- Seals the battery hatch of a drone that lands on water. The hatch is opened for every battery change.
- Below it: a flat plastic deck with an opening of 204 × 150 mm. Above it: the flat flange of a plastic dome, 232 × 178 mm. Outer corner radii are 38 mm at the rear and 52 mm at the nose.
- Eight metal spacers, 6 mm across, are fixed in the deck and stand through the joint at (110.5, 0), (80, ±78.5), (0, ±83.5), (−100, ±75) and (−110.5, 0), in mm from the hatch's centre, x to the nose.
- The spacers hold deck and flange 2 mm apart when the screws are tight.
- The thin flange must not bow between screws: at most 60 N of sealing force per screw.
- Rain, spray and brief immersion. 150 a year.

The gap is fixed at 2 mm, so the seal's thickness sets the squeeze. I take 3 mm of soft closed-cell silicone sponge, squeezed by a third. At about 35 kPa over some 9,600 mm² it pushes with 335 N, or 42 N per screw, inside the limit. Solid rubber squeezed that far would bow the flange.

The ring is 14 mm wide and covers the whole rim between the opening and the flange's edge. That leaves sponge on both sides of every spacer, so water cannot pass round a screw.

The eight holes are 5.6 mm for 6 mm spacers. They grip, and the gasket stays on the deck when the dome comes off. It is cut by laser from flat sheet in one piece, with no joint to leak.

CAD program (CadQuery, mm):

```python
"""Gasket. Its holes grip the stops, so that it stays on the deck."""

import cadquery as cq

HATCH = (232, 178, 38, 52)  # length, width, rear and nose corner radii
RIM_W = 14
GASKET_T = 3
STOP_D = 6
HATCH_SCREWS = [(110.5, 0), (80, 78.5), (0, 83.5), (-100, 75), (-110.5, 0), (-100, -75), (0, -83.5), (80, -78.5)]


def hatch(inset, height):
    length, width, rear, nose = HATCH
    return (
        cq.Workplane("XY")
        .box(length - 2 * inset, width - 2 * inset, height, centered=(True, True, False))
        .edges("|Z and >X")
        .fillet(nose - inset)
        .edges("|Z and <X")
        .fillet(rear - inset)
    )


width = RIM_W
thickness = GASKET_T
hole = STOP_D - 0.4

outside, inside = hatch(0, thickness), hatch(width, thickness)
result = (
    outside.cut(inside)
    .faces(">Z")
    .workplane(origin=(0, 0, 0))
    .pushPoints(HATCH_SCREWS)
    .hole(hole)
)
```
